This plate closes the top of a small robot and is its load platform: 4 kg, set down anywhere, on a surface with no raised screw heads outside the sensor mount. x is rearward, y = 0 is the middle. Two side walls support it with flanges from y ±86.5 to ±105.5, with M3 nuts at x −69 and 80, y ±96.

A lidar mount stands on it at x −35, y 0. The mount has three M3 threads on a 16 mm radius, the first straight behind the centre, and is screwed from below. The lidar's lead, with a 7.5 x 3.5 mm plug, drops through the mount's 25.5 mm bore. Underneath, a display of 30 x 11.5 mm lies near x 45, y −39 and must be readable, and a trimmer at x 26.5, y −21 must be reachable with a screwdriver. Provide for two 7 mm aerial sockets near the rear corners and plenty of 3 mm accessory holes. We build 500 a year, for indoor use.

The plate spans 192 mm between its screw lines, with many openings in between. A flat laser-cut blank of aluminium 5052-H32 gives every opening in one operation. It is then countersunk and anodised.

Thickness follows from the flush screws. An M3 countersink of 6.72 mm is 1.56 mm deep. In 2.28 mm sheet that leaves a 0.72 mm land; a 1.9 mm sheet would leave 0.34 mm.

It measures 173 x 211 mm. The weakest line is y = 0, where the lead slot, a mount screw and two other openings leave about 131 mm. With 40 N at mid-span the stress is 1,920 / 113 = 17 MPa, and the plate sags about 0.5 mm.

The lead slot is 18 x 11 mm, so the plug passes. The display has a 16 x 31 mm opening, which leaves all but about 1 mm of its glass in view. The 3 mm accessory holes are mirrored left and right, and one of them lies over the trimmer. Two larger slots are also cut, and the front edge is set back 6 mm between the corners.

The part in CadQuery (millimetres):

```python
"""Top plate."""

from math import cos, radians, sin
import cadquery as cq

PLATE = 2.28
M3_HOLE = 3.4
SIDES = (-1, 1)
DECK_HALF = 105.5
SHELL_SCREW_Y, TOP_SCREW_X = 96, (-69, 80)
TOP_X, TOP_RECESS, TOP_EAR_Y = (-82, 91), 6, 85
TRIMMER_HOLE = (26.5, 21)
TOP_GRID = ((-62, 80), (73, 80), (80.5, 35), (-61, 31.5), (-51, 31.5), (-64.5, 21), (-55.5, 21), (-58.5, 14.5), (-22.5, 35),
            (-23, 20.5), (-18, 14), (-2, 12.5), (10, 14), TRIMMER_HOLE, (24.5, 35), (33.5, 35))  # accessory holes, on both sides
TOP_GRID_D, TOP_SINK_HOLE, TOP_SINK_D = 3, 3.6, 6.72
LIDAR_X = -35
LEG_ANGLES = (0, 120, 240)
RING_SCREW_R = 16
BOARD_AT = (53.5, -48)
DISPLAY_AT = (-8.5, 27.5)


def polar(r, angle, about=(0, 0)):
    return about[0] + r * cos(radians(angle)), about[1] + r * sin(radians(angle))


TOP_SCREWS = [(x, s * SHELL_SCREW_Y) for s in SIDES for x in TOP_SCREW_X]
RING_SCREWS = [polar(RING_SCREW_R, a, (LIDAR_X, 0)) for a in LEG_ANGLES]

front, rear = TOP_X
half = [(front + TOP_RECESS, -TOP_EAR_Y), (front, -TOP_EAR_Y), (front, -DECK_HALF), (rear, -DECK_HALF)]
display_window = cq.Sketch().rect(16, 31).vertices().fillet(1)

plate = (
    cq.Workplane("XY")
    .polyline(half + [(x, -y) for x, y in half[::-1]])
    .close()
    .extrude(PLATE)
    .edges("|Z and (not (>Y or <Y))")
    .fillet(1.5)
    .edges("|Z and <X and (>Y or <Y)")
    .fillet(2)
    .edges("|Z and >X")
    .fillet(3)
)

plate = (
    plate.faces(">Z")
    .workplane(origin=(0, 0, 0))
    .pushPoints([(x, s * y) for x, y in TOP_GRID for s in SIDES] + [(20.5, 0)])
    .circle(TOP_GRID_D / 2)
    .cutThruAll()
    .pushPoints([(-14, s * 20.5) for s in SIDES])
    .slot2D(5.5, TOP_GRID_D)
    .cutThruAll()
    .pushPoints([(81, s * 70) for s in SIDES])
    .circle(7 / 2)  # aerial sockets
    .cutThruAll()
    .pushPoints(RING_SCREWS)
    .circle(M3_HOLE / 2)
    .cutThruAll()
    .pushPoints([(LIDAR_X, 0)])
    .slot2D(18, 11)  # lidar lead
    .cutThruAll()
    .pushPoints([(0.5, -66)])
    .slot2D(36, 16)
    .cutThruAll()
    .pushPoints([(31.5, 0)])
    .slot2D(28, 12, 90)
    .cutThruAll()
    .pushPoints([(BOARD_AT[0] + DISPLAY_AT[0], -38)])
    .placeSketch(display_window)  # over the display
    .cutThruAll()
    .pushPoints(TOP_SCREWS)
    .cskHole(TOP_SINK_HOLE, TOP_SINK_D, 90)
)

result = plate
```
